A drill's clamp is pulled by a small air cylinder. Design its moving part, piston and rod together. Distances are from the front end of the cylinder head; the rod comes out forwards.

- Barrel bore 18 mm. Piston seal: 15 x 1.5 mm O-ring.
- Head: 8 mm bush from 4.5 to 12.5 mm behind, 8 x 1.5 mm O-ring at 13.5 to 15.5 mm, inner end at 30.9 mm. At rest the piston stands 0.5 mm clear of that end.
- Return spring: 15 mm outside, 35.1 mm long at rest, with its rear end at 70.5 mm.
- A lift finger, 5 mm thick with a 6.3 mm hole, lies 22.5 to 27.5 mm ahead, between two M6 nuts 5.2 mm thick.
- Stroke: 8.7 mm backwards. The rod goes in from behind, through the seal.
- Air at 6.2 bar. The net pull is 90 N, and its load lies 35.4 mm to the side.
- Chips and dust reach the rod.
- Output: 1,000 a year.

Bending decides the material. The load is 35.4 mm off the axis, and if the rod took that whole moment, the M6 core would see 90 × 35.4 / 10.7 mm³ = 298 MPa. So piston and rod are turned as one piece from alloy steel, with no joint to leak or loosen.

The rod is ground to 7.96 mm and hard chromed, because it slides through a bush and a seal with chips about. The M6 end is 20 mm long, enough for finger and nuts. A 2.5 mm cone joins it to the rod and opens the O-ring gently on the way in. At full stroke the cone is still 1.8 mm ahead of the head.

The piston is 17.8 mm across and 7 mm long. Its 15.35 mm groove squeezes the ring from 1.5 to 1.33 mm. A recess in the back, 15.5 mm wide and 3 mm deep, centres the spring and puts its seat where the 35.1 mm length needs it.

The model, in build123d:

```python
"""Piston rod. z runs backwards from the rod's front end; at rest the front end of the cylinder head is at z = 33."""

from build123d import *

def steps(*parts, start=0):
    """A turned outline (z, diameter) from steps (diameter, length) and cones (from, to, length)."""
    points = []
    for *sizes, length in parts:
        points += [(start, sizes[0]), (start := round(start + length, 3), sizes[-1])]
    return list(dict.fromkeys(points))


PLAY = 0.04
BORE = 18
SPRING_CUP = 15.5
ROD = steps((4.8, 6, 0.6), (6, 19.4), (6, 8 - PLAY, 2.5), (8 - PLAY, 41.9), (BORE - 0.2, 1.2), (15.35, 2), (BORE - 0.2, 3.8))
PISTON_CUP = steps((SPRING_CUP, 3), start=ROD[-1][0] - 3)


def half(outside, inside=()):
    """The half section of a turned piece."""
    inside = inside or [(outside[0][0], 0)]
    if inside[0][0] > outside[0][0]:
        inside = [(outside[0][0], 0), (inside[0][0], 0), *inside]
    if inside[-1][0] < outside[-1][0]:
        inside = [*inside, (inside[-1][0], 0), (outside[-1][0], 0)]
    return Face(Wire.make_polygon([(d / 2, 0, z) for z, d in dict.fromkeys([*outside, *inside[::-1]])]))


outside = ROD
inside = PISTON_CUP

with BuildPart() as piece:
    revolve(half(outside, inside), Axis.Z)

result = piece.part
```
